A thumb slide keeps a pair of shears shut in storage. Take the datum on the frame's track floor, u along the travel, v outward; locking is 6 mm toward -u.

The track is flat and 14 mm wide. Its wall is 2.6 mm thick, with a slot from u = -15 to 9 and 10.4 mm wide. The slot's sides have slanting notches, 0.44 mm deep, along u = v - 4.3 and u = v - 10.3, for the two positions. With the shears shut, the end of a horn on the lever stands at v = -20.5, from u = -8.1 to -4.5 and 11.4 mm wide. The lever's web, which carries the horn, lies on the slot's middle plane and runs on past that end toward -v, reaching u = -3. It is 4.2 mm thick, and up to 5.4 mm from v = -24.5 on. Locked, the slide must hold the horn against 70 N toward -v. The lever may stand a little short of shut when the user starts to push.

The slide goes in from outside without tools and must stay in. A gloved thumb works it in sun and rain. 100,000 a year.

Snapping in and clicking both need a springy plastic that slides well, so this is acetal, in a UV-stabilised grade, moulded in one piece.

The button is 31 mm long and 13.6 mm wide, with a grooved peak 7.6 mm high for the thumb. It is wider than the slot, so when the horn pulls inward the button's edges bear on the track. Two legs reach down to hooks whose faces lie at v = -20.5. The lever's web passes between them: they stand 5.2 mm apart at the track and 5.7 mm at v = -24.5. The noses start at u = -4 and end at -10, past the whole horn. Their tips fall away by 0.5 mm and draw the lever in.

On each side a finger, 1.3 mm thick, carries a 0.4 mm bump and a barb that catches under the wall. The bump sits about 8 mm from the finger's root: 1.5 x 1.3 x 0.4 / 8² is 1.2% strain at each click. The legs and a small lug meet the slot's ends.

CAD program (FreeCAD, mm):

```python
"""Lock slide."""

from math import radians, tan
import FreeCAD as App
import Part
from FreeCAD import Vector

PLAY = 0.2
DRAFT = 0.6
SLOPE = tan(radians(DRAFT))
WALL = 2.6
SLIDE_TRAVEL = 6
BUTTON_L, BUTTON_W, BUTTON_END, BUTTON_H, THUMB_GROOVES = 31, 13.6, 2.4, 7.6, 5
LEG_HALF, LEG_IN, SLOT_HALF, LUG_T = 9, 2.6, 5.2, 2
POST_X, HOOK_Y, HOOK_T, HOOK_LEAD = 2, -20.5, 5.5, (2.5, 0.5)
HOOK_X = POST_X - SLIDE_TRAVEL
FINGER_TIP, FINGER_Y, FINGER_T = -8.6, (-5.6, -1), 1.3
BUMP_X, BUMP_H, BUMP_FLANK, BARB_L, BARB_H = -4.3, 0.4, 30, 3.6, 0.8


def prism(points, along):
    """A closed polygon through the points, extruded along a vector."""
    return Part.Face(Part.makePolygon(points + points[:1])).extrude(along)


def drafted(half, slope):
    """A wide slab about the XY plane, half thick each way at y = 0 and thinner towards +y."""
    low, high = -31, 10
    return prism([
        Vector(-20, low, -half + slope * low), Vector(-20, high, -half + slope * high),
        Vector(-20, high, half - slope * high), Vector(-20, low, half - slope * low),
    ], Vector(40, 0, 0))


def detent(low, high):
    """The slide's two bumps; they slant, to draw with the frame's mould."""
    crest, rise = SLOT_HALF + BUMP_H, BUMP_H + PLAY
    run = 0.2 + rise / tan(radians(BUMP_FLANK))
    half = [(-run, crest - rise), (-0.2, crest), (0.2, crest), (run, crest - rise)]
    points = half + [(-x, -z) for x, z in half]
    return prism(
        [Vector(BUMP_X + low + x, low, z) for x, z in points],
        Vector(high - low, high - low, 0),
    )


def leg_gap():
    """The room between the slide's legs, which also cores out its button."""
    points = [(-LEG_HALF - 2, -30), (LEG_HALF + 2, -30), (LEG_HALF + 1, 1.4), (0, 4.9), (-LEG_HALF - 1, 1.4)]
    room = prism([Vector(x, y, -SLOT_HALF) for x, y in points], Vector(0, 0, 2 * SLOT_HALF))
    return room.common(drafted(LEG_IN, SLOPE))


def sagging_arc(start, stop, sag):
    """An arc from start to stop, rightwards, that dips by sag below its chord."""
    chord = (stop - start).normalize()
    middle = (start + stop) * 0.5 + Vector(chord.y, -chord.x, 0) * sag
    return Part.Arc(start, middle, stop).toShape()


def upright_edges(shape):
    """The edges of a prism that run along Z."""
    return [e for e in shape.Edges if e.BoundBox.ZLength > 1]


end, finger = BUTTON_L / 2, LEG_IN + FINGER_T

# Peaked button, cored from below
left_end, peak, right_end = Vector(-end, BUTTON_END, 0), Vector(0, BUTTON_H, 0), Vector(end, BUTTON_END, 0)
ramps = [sagging_arc(left_end, peak, 0.5), sagging_arc(peak, right_end, 0.5)]
base = Part.makePolygon([right_end, Vector(end + 0.1, 0, 0), Vector(-end - 0.1, 0, 0), left_end])
profile = Part.Face(Part.Wire(ramps + base.Edges))
profile.translate(Vector(0, 0, -BUTTON_W))
button = profile.extrude(Vector(0, 0, 2 * BUTTON_W))
button = button.makeFillet(0.8, [e for e in upright_edges(button) if e.CenterOfMass.y > 0.1])
button = button.common(drafted(BUTTON_W / 2, tan(radians(2))))

# Leg with its hook, whose lead-in draws the lever onto its stop, and a spring finger with detent bump and barb
leg_points = [
    (POST_X, 0), (POST_X, HOOK_Y), (HOOK_X + HOOK_LEAD[0], HOOK_Y), (HOOK_X, HOOK_Y - HOOK_LEAD[1]),
    (HOOK_X, HOOK_Y - 4), (POST_X, HOOK_Y - HOOK_T), (LEG_HALF - 0.3, HOOK_Y - HOOK_T), (LEG_HALF, -WALL),
    (LEG_HALF, 0),
]
leg = prism([Vector(x, y, LEG_IN) for x, y in leg_points], Vector(0, 0, SLOT_HALF - PLAY - LEG_IN))
leg = leg.makeFillet(0.6, [e for e in upright_edges(leg) if e.CenterOfMass.y < HOOK_Y + 0.1])
spring = Part.makeBox(
    POST_X - FINGER_TIP, FINGER_Y[1] - FINGER_Y[0], FINGER_T, Vector(FINGER_TIP, FINGER_Y[0], LEG_IN)
)
catch, barb = -WALL - 0.15, SLOT_HALF + BARB_H
hook_points = [(FINGER_Y[0], finger), (catch, finger), (catch, barb), (catch - 0.5, barb)]
hook = prism([Vector(FINGER_TIP, y, z) for y, z in hook_points], Vector(BARB_L, 0, 0))
side = leg.fuse(spring).fuse(hook).removeSplitter()
part = (
    button
    .fuse(side)
    .fuse(side.mirror(Vector(0, 0, 0), Vector(0, 0, 1)))
    .fuse(detent(catch, FINGER_Y[1]))
    .cut(leg_gap())
    .removeSplitter()
)

# Lug that meets the slot's end when locked
lug_l = WALL + 3
lug_root = LUG_T + 2 * lug_l * tan(radians(1))
lug_x = LUG_T / 2 - LEG_HALF + 0.05
sections = []
for y, size in [(3, lug_root), (3 - lug_l, LUG_T)]:
    h = size / 2
    sections.append(Part.makePolygon([
        Vector(lug_x + x, y, z) for x, z in [(-h, -h), (h, -h), (h, h), (-h, h), (-h, -h)]
    ]))
lug = Part.makeLoft(sections, True)
part = part.fuse(lug)

# Thumb grooves
groove_l = BUTTON_W - 4
grooves = [
    Part.makeCylinder(0.75, groove_l, point + Vector(0, 0.35, -groove_l / 2))
    for ramp in ramps for point in ramp.discretize(THUMB_GROOVES + 2)[1:-1]
]

result = part.cut(Part.makeCompound(grooves)).removeSplitter()
Part.show(result)
```
